A pressure hose 20.4 mm in diameter slides through a rubber wiper that strips off water and dirt. This part holds the wiper flat on its aluminium socket. The wiper is a 36 x 60 mm sheet, 3 mm thick, with a 19.5 mm hole in its middle. Taking the hose's axis as datum, the socket has an M32 x 1.5 threaded bore right through it, and two M4 threads, 22 mm to either side along the sheet's length. The rubber should be squeezed by about 0.4 mm, and its lip must be free to bend both ways as the hose reverses. At assembly a crimped hose end, 23 mm in diameter, has to pass through. The hose drags with less than 40 N. Above the socket there is 24 mm of free height. The place is permanently wet, and 25 are needed a year.

The rubber would pucker round two bare screw heads, so it needs a stiff frame over its whole face. I laser-cut that frame from 3 mm 304 sheet, deburr it so that it can't nick the rubber or the hose, and passivate it. No further machining is needed.

The outline follows the wiper, 36 x 60 mm with 4 mm corners, so the sheet is pressed out to its edge. The bore is 28.5 mm. This leaves a ring of rubber 4.5 mm wide free round the hose to fold either way, and leaves 2.75 mm a side round the 23 mm hose end. The 3 mm lip, thinned a little as it stretches, just fills that gap, so the end is wetted and pushed through firmly at assembly.

At the sides 3.75 mm of metal remains beside the bore, and 5.5 mm between the bore and each 4.5 mm screw hole. With the squeezed rubber, the stack is 5.6 mm high, so the screw heads fit easily below the 24 mm limit.

The part in CadQuery (millimetres):

```python
"""Wiper plate."""

import cadquery as cq

WIPER = (36, 60)
WIPER_T = 3
WIPER_BOLT = 22
FERRULE_BORE = 26.5
CLEAR = {4: 4.5, 5: 5.5, 6: 6.6, 8: 9, 10: 11, 12: 13}

bore = FERRULE_BORE + 2

leaf = (
    cq.Workplane("XY")
    .rect(*WIPER)
    .extrude(WIPER_T)
    .edges("|Z")
    .fillet(4)
    .faces(">Z")
    .workplane(origin=(0, 0, WIPER_T))
    .hole(bore)
    .pushPoints([(0, -WIPER_BOLT), (0, WIPER_BOLT)])
    .hole(CLEAR[4])
)

result = leaf
```
